Two angular-contact bearings carry a robot arm, and the clamping distance between their inner rings decides their preload. This part sets that distance at the rear bearing.

Requirements, all about the bearing axis:
- It fits over a ground seat of 130.02 mm.
- On one side is the bearing's inner ring, 130 mm bore, with a rib 143 mm across. A puller must still catch that rib.
- On the other side is a flat shoulder, 138 mm across.
- The gap is gauged on each unit and falls between 1.7 and 2.4 mm. The fitter must be able to match it closely, with both faces parallel.
- It carries about 18 kN of axial load from tilt and thrust, without motion, in grease.
- One per unit, 3,000 a year.

Only the thickness does any work here, so this is a flat ring of C45, cut from sheet and ground on both faces. Grinding gives the parallel faces and lets each ring be brought to its unit's gauged gap. The nominal thickness is 2 mm, and the range runs from 1.7 to 2.4 mm.

The 130.4 mm bore slips over the seat with 0.19 mm a side. The bearing seat does the centring, so a closer fit would gain nothing. Outside, the ring stops at 138 mm, level with the shoulder. The bearing's rib then stands out 2.5 mm all round for the puller.

The face area is π/4 x (138² - 130.4²) = 1,600 mm², so 18 kN presses with only 11 MPa. Plain unhardened steel is ample.

The model, in FreeCAD:

```python
"""Preload spacer."""

import FreeCAD as App
import Part
from FreeCAD import Vector

SHOULDER_D = 138
SPACER_BORE, SPACER_T = 130.4, 2  # ground 1.7 to 2.4, to preload the main bearings
bore = SPACER_BORE
d = SHOULDER_D
thickness = SPACER_T

ring = Part.makeCylinder(d / 2, thickness)
ring = ring.cut(Part.makeCylinder(bore / 2, thickness + 2, Vector(0, 0, -1)))

result = ring
Part.show(result)
```
